At the tip of each hexacopter arm, a 16 mm carbon tube that may not be drilled, the motor's seat is carried by two identical holders 30 mm apart, which makes 600 a year. Each stands between an upper and a lower plate, 20 mm apart with the tube's axis midway, and both plates are held by M3 screws 11 mm either side of that axis. The outer holder is right under the motor and takes its 25 N of thrust; there the heads of the motor's own screws, 5.5 mm across, reach 1 mm down past the upper plate, with centres 5.66 mm along the arm to either side of the motor's axis. The seat must be turned level on the tube by hand and then fixed.

The motor's screw heads decide the thickness. Between them there is 2 x (5.66 - 2.75) = 5.8 mm, so the clamp is 5.5 mm thick and clears each head by 0.16 mm. That is tight, but a thinner clamp would press harder on the tube's wall.

Aluminium flat bar suits so thin a piece: sawn, faced, bored to 16.05 mm and drilled. The outline is 28 x 20 mm, which fills the height between the plates and leaves 1.4 mm beyond each screw hole.

A 1 mm slit opens one side. With its screw slack the clamp turns on the tube for levelling, and tightening that screw closes the bore. The second screw crosses no slit, so it holds the plates firmly from the start. The bore is chamfered on one face, where the tube enters. Four 2.2 mm holes pass through around the bore.

The model, in build123d:

```python
"""Pod clamp. The tube's axis is z, and the tube enters from +z; y points up, to the upper plate, and the slit opens toward +x."""

from build123d import *

M3_HOLE = 3.2
ARM_D = 16
CLAMP_W, CLAMP_H = 28, 20
POD_CLAMP_T = 5.5  # passes between the cap screws of a motor with the 16 mm pattern
CLAMP_PLAY, SLIT_W = 0.05, 1
CLAMP_PITCH = 22
CLAMP_EYE_D, CLAMP_EYE_AT = 2.2, (7, 7.6)
ROOT_LIP_D = 13.5
LEAD_IN = 0.4
CORNERS = [(1, 1), (-1, 1), (-1, -1), (1, -1)]


def mirrored(x, y):
    return [(sx * x, sy * y) for sx, sy in CORNERS]


thickness = POD_CLAMP_T
lip = 0

bore = (ARM_D + CLAMP_PLAY) / 2
with BuildPart() as clamp:
    with BuildSketch():
        Rectangle(CLAMP_W, CLAMP_H)
        Circle(ROOT_LIP_D / 2 if lip else bore, mode=Mode.SUBTRACT)
        with Locations(mirrored(*CLAMP_EYE_AT)):
            Circle(CLAMP_EYE_D / 2, mode=Mode.SUBTRACT)
    extrude(amount=thickness / 2, both=True)
    with Locations((0, 0, thickness / 2)):
        CounterSinkHole(bore, bore + LEAD_IN, thickness - lip, 90)
    with Locations(Plane.ZX.offset(CLAMP_H / 2)), GridLocations(0, CLAMP_PITCH, 1, 2):
        CounterSinkHole(M3_HOLE / 2, M3_HOLE / 2 + LEAD_IN, CLAMP_H, 90)
    Box(CLAMP_W, SLIT_W, thickness, align=(Align.MIN, Align.CENTER, Align.CENTER), mode=Mode.SUBTRACT)

result = clamp.part
```
